A small camera in a quadcopter's nose tilts by 90°, from level to straight down, inside a two-part housing; this is the left part. Measured from the tilt axis and the camera's middle plane, in mm, the camera's body is 8 × 8 × 3.6 with its front 6.6 ahead of the axis, and a lens 6.4 across stands 2.4 out of it. A flat cable 5.5 wide leaves at the rear. The right part, turned by a servo with up to 20 mN m, joins on the middle plane, while on this side a fixed wall from 7.3 to 8.5 has a round-bottomed slot, 3.3 wide, on the axis. Another wall lies 8.1 behind the axis, and 100,000 housings are built a year.

Splitting the housing on the camera's middle plane lets the camera be laid in sideways and lets each half leave its mould without slides. It is moulded in ABS, which can be cemented to its twin.

The half is 7 mm wide, leaving 0.3 mm to the fixed wall. Its wall is 1.1 mm thick. It reaches 6 mm behind the axis, clear of the rear wall, and 9 mm ahead, level with the front of the lens.

Ribs hold the camera's body in front, behind, at the side, above and below, with 0.08 mm of play on each side where it must be located. That play alone would let it rock by about 1° (0.16 mm over 8 mm), so a drop of glue fixes it to this half, and the picture does not shake. Half a round notch clears the lens, and a slot at the rear lets the flat cable out.

A 3 mm trunnion, 2.2 mm long with a chamfered end, runs in the wall's slot with 0.15 mm of play. A small peg enters the other half under its top wall and stops this half from sitting more than 0.1 mm too high. Downward, forward and backward it is the camera's body, held by the ribs of both halves, that lines the two up for cementing, within 0.16 mm. That could take up all of the trunnion's 0.15 mm of play, so a nest must hold the trunnion in line with the servo's hole in the right part while the cement sets.

The part in CadQuery (millimetres):

```python
"""Camera housing left. The origin lies on the tilt axis in the camera's middle plane; x points to the rear, y up, and z to the left along the axis."""

import math
import cadquery as cq

WALL, THIN, DRAFT, RIB_DRAFT, SHUT_OFF = 1.2, 1.0, 1.0, 0.6, 3.0
LEAD_IN = 0.3
POD, POD_W, POD_R, POD_WALL, LENS_D, LENS_L, SENSOR_W, SENSOR_T, SENSOR_PLAY = (-9, 6, 13), 14, 3, 1.1, 6.4, 3.4, 8, 3.6, 0.08  # front, back, height
TRUNNION_D, TRUNNION_L, RIBBON_W = 3, 2.2, 6  # the last is the way of the camera's flat cable


def tan(angle):
    return math.tan(math.radians(angle))


def rib(x, y, length, width, tip, root, draft=RIB_DRAFT):
    """A rib with these sizes at its tip, thicker toward its root."""
    growth = 2 * abs(root - tip) * tan(draft)
    return (
        cq.Workplane("XY", origin=(x, y, root))
        .rect(length + growth, width + growth)
        .extrude(tip - root, taper=draft)
    )


def pod_block(height, inset=0):
    """The pod's outline, drawn in by inset and raised from the middle plane; it narrows by the draft on the way."""
    outline = (
        cq.Sketch()
        .rect(POD[1] - POD[0] - 2 * inset, POD[2] - 2 * inset)
        .vertices()
        .fillet(POD_R - inset)
    )
    return (
        cq.Workplane("XY", origin=((POD[0] + POD[1]) / 2, 0, 0))
        .placeSketch(outline)
        .extrude(height, taper=DRAFT)
    )


half, sensor, seat = POD_W / 2, POD[0] + LENS_L - 1, SENSOR_W / 2 + SENSOR_PLAY

housing = pod_block(half).faces(">Z").edges().fillet(0.8)

# its ribs hold the camera module behind, at the side, in front, above and below
cavity = (
    pod_block(half - POD_WALL, POD_WALL)
    .cut(rib(sensor + SENSOR_T + SENSOR_PLAY + THIN / 2, 0, THIN, POD[2], RIBBON_W / 2, half))
    .cut(rib(sensor + SENSOR_T / 2 - 0.6, 0, SENSOR_T + 2.4, POD_WALL, seat, half))
)
for way in (1, -1):
    cavity = cavity.cut(rib(sensor - SENSOR_PLAY - 1, way * (SENSOR_W / 2 + 0.2), 2, 2.6, 2.2, half))
    cavity = cavity.cut(rib(sensor + SENSOR_T / 2 - 0.6, way * (seat + 1), SENSOR_T + 2.4, 2, 1.5, half))
housing = housing.cut(cavity)

trunnion = (
    cq.Workplane("XY", origin=(0, 0, half))
    .circle(TRUNNION_D / 2)
    .extrude(TRUNNION_L)
    .faces(">Z")
    .edges()
    .chamfer(LEAD_IN)
)
housing = housing.union(trunnion)

# The ways of the lens and of the flat cable
lens_way = cq.Workplane("YZ", origin=(POD[0] - 1, 0, 0)).circle((LENS_D + 0.2) / 2).extrude(LENS_L)
cable_way = rib(POD[1], 0, 4, WALL, RIBBON_W / 2, 0, SHUT_OFF)
housing = housing.cut(lens_way).cut(cable_way)

# a peg that enters the other half
peg_x, peg_y = 1.2, POD[2] / 2 - 1.75
peg = cq.Workplane("XY", origin=(peg_x, peg_y, 0)).rect(3, 1.1).extrude(-1.2, taper=SHUT_OFF)
housing = housing.union(rib(peg_x, peg_y + 0.2, 3, 1.5, 0, half - 0.8)).union(peg)

result = housing
```
